A valve plunger in clean nitrogen must move along its axis without touching anything, guided by this spring and by a second one 20.7 mm above it, which together keep it 0.25 mm clear of its sleeve. About the valve axis, the spring's hub fits an 8.54 mm shoulder and is clamped out to a diameter of 10 mm, while its rim lies in an 18.4 mm bore in a slot 0.3 mm high and is clamped outside 17.2 mm from above and 16.5 mm from below. The hub stands 0.18 mm above the rim with the valve shut and 0.56 mm with it open; both springs and a bellows should add up to about 26 N/mm, and 1,500 valves are built a year.

Soft along the axis and stiff sideways calls for a flat disc with long arms. Three spiral slots, 0.5 mm wide, cut the disc into three equal arms, so the hub rises without tipping. Each slot is two arcs that turn through 232° together, which gives long arms in a narrow ring.

The slots stay between diameters of 10.1 and 16.4 mm, just clear of both clamps. A slot that ran under a clamp would lose part of its arm, and the stiffness would depend on how the parts were centred.

Thickness is 0.3 mm, to fill the slot in the sleeve. The outside is 18.3 mm and the hole 8.6 mm, so the disc drops in with little play and the clamps then hold it.

I cut it by laser from spring-temper 301 strip, which needs no die and no heat treatment, then tumble the edges and passivate. Its share of the 26 N/mm is to be measured on samples.

The model, in FreeCAD:

```python
"""Flat spring."""

import math

import FreeCAD as App
import Part
from FreeCAD import Vector

HEAD_D = 8.5
SPRING_D, SPRING_T, SPRING_PLAY, SPIRAL_W = 18.4, 0.3, 0.1, 0.5
FLAT_SPIRAL = ((5.3, 0.5), (6.1, 7.3), 116)

Z = Vector(0, 0, 1)


def polar(radius, angle):
    a = math.radians(angle)
    return Vector(radius * math.cos(a), radius * math.sin(a), 0)


def spiral_slot(start, radii, angle):
    point, turn = Vector(*start, 0), 0
    start_cap = Part.makeCircle(SPIRAL_W / 2, point, Z, 180, 360)
    outer, inner = [], []
    for radius in radii:
        center = point - polar(radius, turn)
        outer.append(Part.makeCircle(radius + SPIRAL_W / 2, center, Z, turn, turn + angle))
        inner.append(Part.makeCircle(radius - SPIRAL_W / 2, center, Z, turn, turn + angle))
        turn += angle
        point = center + polar(radius, turn)
    end_cap = Part.makeCircle(SPIRAL_W / 2, point, Z, turn, turn + 180)
    wire = Part.Wire([start_cap, *outer, end_cap, *reversed(inner)])
    return Part.Face(wire).extrude(Vector(0, 0, SPRING_T))


def spiral_spring(seat, pilot, start, radii, angle):
    spring = Part.makeCylinder((seat - SPRING_PLAY) / 2, SPRING_T)
    slot = spiral_slot(start, radii, angle)
    for i in range(3):
        spring = spring.cut(slot.rotated(Vector(0, 0, 0), Z, i * 120))
    return spring.cut(Part.makeCylinder((pilot + SPRING_PLAY) / 2, SPRING_T))


result = spiral_spring(SPRING_D, HEAD_D, *FLAT_SPIRAL)
Part.show(result)
```
